A plotter's pen holder needs a small fixed axle to tilt on. The axle is carried by a steel plate 3 mm thick, through a reamed 6 mm hole that is countersunk at 90 degrees to 8 mm on the rear face. A guide block lies flat against that rear face, so nothing may stand out there. In front, the holder has a 6 mm bore 5.4 mm deep and turns by hand through 20 degrees. An M4 screw with a washer enters the axle from the front, reaches to within 0.2 mm of the plate, and clamps the holder by friction when tightened to 0.4 N m. The axle must stay in the plate when that screw is taken out. 1,500 are needed a year, for dry indoor use.

The screw's pull is the main load: 0.4 N m / (0.2 x 4 mm) = 500 N. A press fit alone should not carry it, so the pivot has a conical head that the screw draws into the plate's countersink. The head is 7.5 across and ends 0.05 mm inside the rear face, clear of the guide block.

The seat is 6.03 in a 6.00 hole. That force fit, 0.03 mm tight, holds the pivot when the screw is out. In front of the plate the diameter drops to 5.9, so the holder turns freely.

The journal stands 5 mm out, 0.4 less than the holder's bore is deep, so the washer bears on the holder. M4 runs right through, and the screw engages 4.8 mm of it. The wall's section is 0.785 x (5.9² - 4²) = 14.8 mm², which gives 34 MPa.

Thread, journal, seat and cone are turned from free-cutting steel in one chucking, so they share an axis. The part is then blackened.

The model, in FreeCAD:

```python
"""Pivot. Pressed into the plate from behind; the tilt screw draws its head into the countersink"""

import FreeCAD as App
import Part
from FreeCAD import Vector

SLIDE_T = 3
PIVOT_D = 6
PIVOT_L = 8
PIVOT_SINK_D = 8
PIVOT_SEAT_D, PIVOT_JOURNAL_D, PIVOT_HEAD_D, PIVOT_EDGE = PIVOT_D + 0.03, PIVOT_D - 0.1, 7.5, 0.2


def pivot_outline():
    """Diameter and z, from the journal's end to the back of the head; z = 0 is the plate's rear face."""
    cone = [(d, (PIVOT_SINK_D - d) / 2) for d in (PIVOT_SEAT_D, PIVOT_HEAD_D)]
    journal = [(PIVOT_JOURNAL_D - 2 * PIVOT_EDGE, PIVOT_L), (PIVOT_JOURNAL_D, PIVOT_L - PIVOT_EDGE), (PIVOT_JOURNAL_D, SLIDE_T)]
    return [*journal, (PIVOT_SEAT_D, SLIDE_T - PIVOT_EDGE / 2), *cone, (PIVOT_HEAD_D, cone[1][1] - PIVOT_EDGE)]


outline = [Vector(d / 2, 0, z) for d, z in pivot_outline()]
top = Vector(0, 0, PIVOT_L)
profile = Part.Face(Part.makePolygon([top, *outline, Vector(0, 0, outline[-1].z), top]))
pivot = profile.revolve(Vector(0, 0, 0), Vector(0, 0, 1), 360)
pivot = pivot.cut(Part.makeCylinder(4 / 2, PIVOT_L + 2, Vector(0, 0, -1)))  # M4

result = pivot
Part.show(result)
```
